- Job: close the rear end of a small air cylinder's bore, airtight.
- Datum: the body's rear face, depths measured inward.
- Bore: 13 mm to a depth of 3.5, then a cone at 30° to the axis down to 12.5 mm.
- A retaining ring holds the cap from outside. Its inner face is 2.5 mm deep, and it covers the outer 1.1 mm of the cap's rim over about 290°.
- Seal: O-ring 10 x 1.5 mm, to be squeezed by about a fifth.
- The air hole's near edge is 8.75 mm deep and must stay open.
- The piston comes to 9.9 mm, and to 8.95 mm at worst.
- Load: 1.05 MPa proof pressure on the 12.5 mm bore.
- Conditions: -10 to 60 °C, greased.
- Quantity: 6,000 a year.

Pressure pushes the cap out with 1.05 × 123 mm² = 129 N. The ring carries it on about 33 mm², so the plastic sees 4 MPa. Acetal takes that and needs no coating. I turn the cap, because a mould's parting line would cross the O-ring groove and could leak.

The cap is 5.5 mm long and ends 8.0 mm deep. That is 0.75 mm short of the air hole and 0.95 mm short of the piston at its worst.

A 12.85 mm flange, 1 mm long, leads through a cone to a 12.35 mm plug, which follows the bore's shoulder. The O-ring groove has a 10.1 mm root and is 2 mm wide. In the 12.5 mm bore it leaves 1.2 mm for the 1.5 mm cord, a squeeze of 20%. The plug's end has a 0.3 mm lead-in, and the outer face has a 5.5 mm hollow, 3 mm deep.

The model, in CadQuery:

```python
"""Head cap. Origin: the outer face, 2.5 mm inside the body's rear face; +Z points into the bore. It ends short of the air hole, and clear of the piston at its worst."""

from math import radians, tan
import cadquery as cq

LEAD_IN = 0.3
BORE_D = 12
MOUTH_D = 13
REAR_MOUTH_L = 3.5
CHAMBER_D = (BORE_D + MOUTH_D) / 2  # each port opens into an end chamber, which the piston seal passes without touching
SHOULDER_ANGLE = 30  # leads the seals from mouth to chamber and from chamber to bore
SHOULDER_L = (MOUTH_D - CHAMBER_D) / 2 / tan(radians(SHOULDER_ANGLE))
RING_T = 1
REAR_RING_AT = 1.5
ORING_GROOVE_D = 10.1
ORING_GROOVE_W = 2
CAP_FLANGE = REAR_MOUTH_L - REAR_RING_AT - RING_T
CAP_L, CAP_PLAY, CAP_GROOVE_AT = 5.5, 0.15, 2.2
CAP_HOLLOW_D, CAP_HOLLOW_L = 5.5, 3


def cap_profile():
    flange, plug = (MOUTH_D - CAP_PLAY) / 2, (CHAMBER_D - CAP_PLAY) / 2
    return [(flange, 0), (flange, CAP_FLANGE), (plug, CAP_FLANGE + SHOULDER_L), (plug, CAP_L - LEAD_IN), (plug - LEAD_IN, CAP_L)]


groove = (
    cq.Workplane("XY", origin=(0, 0, CAP_GROOVE_AT))
    .circle(MOUTH_D)
    .circle(ORING_GROOVE_D / 2)
    .extrude(ORING_GROOVE_W)
)
hollow = cq.Workplane("XY").circle(CAP_HOLLOW_D / 2).extrude(CAP_HOLLOW_L)

result = (
    cq.Workplane("XZ")
    .polyline([(0, 0), *cap_profile(), (0, CAP_L)])
    .close()
    .revolve(360, (0, 0), (0, 1))
    .cut(groove)
    .cut(hollow)
)
```
